Two of these, at nose and tail, hold a drone's thin plastic dome above its hub plate. Measured from the centre of the dome's sphere, with y pointing at the bracket, the dome's inside has a radius of 105 mm and its two M3 screws come in square to the surface at x = ±9.5, z = 10.5, while the 2 mm plate has its top at z = 1.5 and lets two M3 screws up from below at x = ±5, y = 92. The dome weighs about 70 g, sees jolts of 3 g and wind, and comes off often for service; circuit boards to the left and right leave 40 mm of width at y = 87, and the yearly need is 200.

A few newtons are no problem for any material; the shape is. One face must follow a sphere and the holes stand square to it, which is awkward to mill and free when printed. PA12 from the powder printer, standing on its foot, needs no tool for 200 pieces.

The dome is opened often, and threads cut in nylon would wear. All four holes are therefore 4 mm in diameter and 6 deep, for melted-in M3 inserts 4 long, with room for the screw's tip behind.

The bracket is 30 wide, which puts 3.5 mm and more beside the dome's inserts and stays clear of the boards. It reaches from y = 87 out to the dome and stands 14 high; its back is lower, 8 mm, and slopes up from there. The upright holes end at y = 94 and the dome's at about 98, so the two pairs don't meet.

The model, in FreeCAD:

```python
"""Dome bracket. Its face follows the inside of the dome; origin at the sphere's centre"""

import math
import FreeCAD as App
import Part
from FreeCAD import Vector

PLATE = 2
Z_ARM, HUB_GAP = 380, 30
Z_UPPER = Z_ARM + HUB_GAP / 2
Z_TOP = Z_UPPER + PLATE
DOME_R = 106
DOME_WALL = 1
Z_DOME_CENTRE = 395.5
DOME_SCREW_X, Z_DOME_SCREW = 9.5, 406
BRACKET_W, BRACKET_Y, BRACKET_H, BRACKET_SCREW = 30, 87, 14, (5, 92)
INSERT_D = 4
INSERT_HOLE = 6


def dome_screw(x, radius=DOME_R):
    """A place on the dome's back, from the sphere's centre, and the normal there."""
    z = Z_DOME_SCREW - Z_DOME_CENTRE
    way = Vector(x, math.sqrt(DOME_R ** 2 - x * x - z * z), z).normalize()
    return way * radius, way


foot, inside = Z_TOP - Z_DOME_CENTRE, DOME_R - DOME_WALL
points = [(BRACKET_Y, foot), (DOME_R, foot), (DOME_R, foot + BRACKET_H), (BRACKET_Y + 7, foot + BRACKET_H), (BRACKET_Y, foot + INSERT_HOLE + 2)]
profile = Part.makePolygon([Vector(-BRACKET_W / 2, y, z) for y, z in points + points[:1]])
bracket = Part.Face(profile).extrude(Vector(BRACKET_W, 0, 0))
bracket = bracket.common(Part.makeSphere(inside))

for x in (-DOME_SCREW_X, DOME_SCREW_X):
    at, way = dome_screw(x, inside)
    bracket = bracket.cut(Part.makeCylinder(INSERT_D / 2, INSERT_HOLE, at, way * -1))
for x in (-BRACKET_SCREW[0], BRACKET_SCREW[0]):
    bracket = bracket.cut(Part.makeCylinder(INSERT_D / 2, INSERT_HOLE, Vector(x, BRACKET_SCREW[1], foot)))

result = bracket
Part.show(result)
```
